A square tube, 30 mm outside and 22 mm inside, carries a glider's battery and rolls ±90° in two ball bearings, 25 x 37 x 7. We need the piece that joins tube to bearing, the same at both ends, 24 a year.

Take the bulkhead's face towards the tube as datum; the aft bearing is flush with it, the fore one floats 1 mm deeper. At the aft end the tube starts 10 mm from it, at the fore end 20 mm, as a 10 mm drive gear, bored to fit your piece, sits in between. At both ends four M4 screws come through the tube's side walls, two from each side, 30 mm from the datum and 6.5 mm above and below the axis. The aft screws are 10 mm long, with their heads on the tube; the fore ones are 20 mm long, as they first pass a bracket's leg, 8 mm thick.

The bearing's inner ring is 28.8 mm outside. Stay within 30 mm of the axis beside it, as a stop pin passes there. At the aft end, cables in a 13 mm liner run through the middle. Torque peaks at 14 N m; end load is 125 N. The hull is dry.

The gear's torque should go through shape, not screw friction, so one end is a square plug, 21.7 mm across and 30 mm long. It fills the tube at the aft end; at the fore end it passes through the gear and still reaches 20 mm into the tube.

The other end is a 24.98 mm journal, 9 mm long, which also reaches through the deeper fore bearing. A 28.5 mm step, 2 mm high, touches the aft bearing's inner ring alone. Between them a flange, 40 mm across and 8 mm thick, stops the tube or holds the gear against it, and stays well inside the 30 mm limit.

The step takes the end load towards the aft only. Towards the bow, bearing retainer between the aft journal and its ring takes it: 125 N on a joint 25 mm across and 7 mm long is 0.23 N/mm², which is little. The fore journal gets no retainer, so that it can slide.

A 13 mm bore takes the liner. It leaves 4.35 mm of wall at the middle of the plug's flats. The M4 threads lie 6.5 mm off the axis, at the bore's edge, where there is more depth for them. Their holes open into the bore 6.2 mm below the flats. The aft screws go 5.9 mm deep and stop 0.3 mm short of the liner; a 12 mm screw would cut into it, so fit none longer than 10 mm there. The fore screws do end in the bore, but no cable runs through that piece.

6061 bar is light and strong enough for 14 N m. The round parts are turned and the square is milled with the journal held in soft jaws, which keeps the two in line.

The part in build123d (millimetres):

```python
"""Trunnion. z = 0 is the flange's face towards the tube, and z points to the bearing, so the brief's datum lies at z = 10. The screws run along x, and y points up."""

from build123d import *

SEAT_LEAD = 0.5
JOURNAL_D, JOURNAL_L, ABUT_D, ABUT_L, FLANGE_D, FLANGE_L = 24.98, 9, 28.5, 2, 40, 8  # trunnion
PLUG, PLUG_L, PLUG_CORNER, PLUG_SCREW_AT, TRUNNION_BORE = 21.7, 30, 3, 20, 13
LEG_HOLES = (-6.5, 6.5)
UNDER = (Align.CENTER, Align.CENTER, Align.MAX)


def bore(d, depth):
    Cylinder(d / 2, depth, align=UNDER, mode=Mode.SUBTRACT)


def face_at(origin, normal):
    return Plane(origin, z_dir=normal).location


def level(z, points=((0, 0),), flipped=False):
    """Places on the face at height z; flipped for a face that looks down."""
    return Locations(*[Location((a, b, z), (180 * flipped, 0, 0)) for a, b in points])


def turned(profile):
    """Half section (r, z) of a round piece."""
    with BuildSketch(Plane.XZ) as section:
        with BuildLine():
            Polyline(profile, close=True)
        make_face()
    return section.sketch


r, shoulder = JOURNAL_D / 2, FLANGE_L + ABUT_L
end = shoulder + JOURNAL_L
with BuildPart() as trunnion:
    revolve(turned([(0, 0), (FLANGE_D / 2, 0), (FLANGE_D / 2, FLANGE_L), (ABUT_D / 2, FLANGE_L), (ABUT_D / 2, shoulder), (r, shoulder), (r, end - 0.8), (r - 0.8, end), (0, end)]), Axis.Z)
    with BuildSketch():
        RectangleRounded(PLUG, PLUG, PLUG_CORNER)
    extrude(amount=-PLUG_L)
    chamfer(trunnion.edges().group_by(Axis.Z)[0], SEAT_LEAD)
    with level(end):
        bore(TRUNNION_BORE, end + PLUG_L)
    with Locations(*[face_at((PLUG / 2, z, -PLUG_SCREW_AT), (1, 0, 0)) for z in LEG_HOLES]):
        bore(4, PLUG)

result = trunnion.part
```
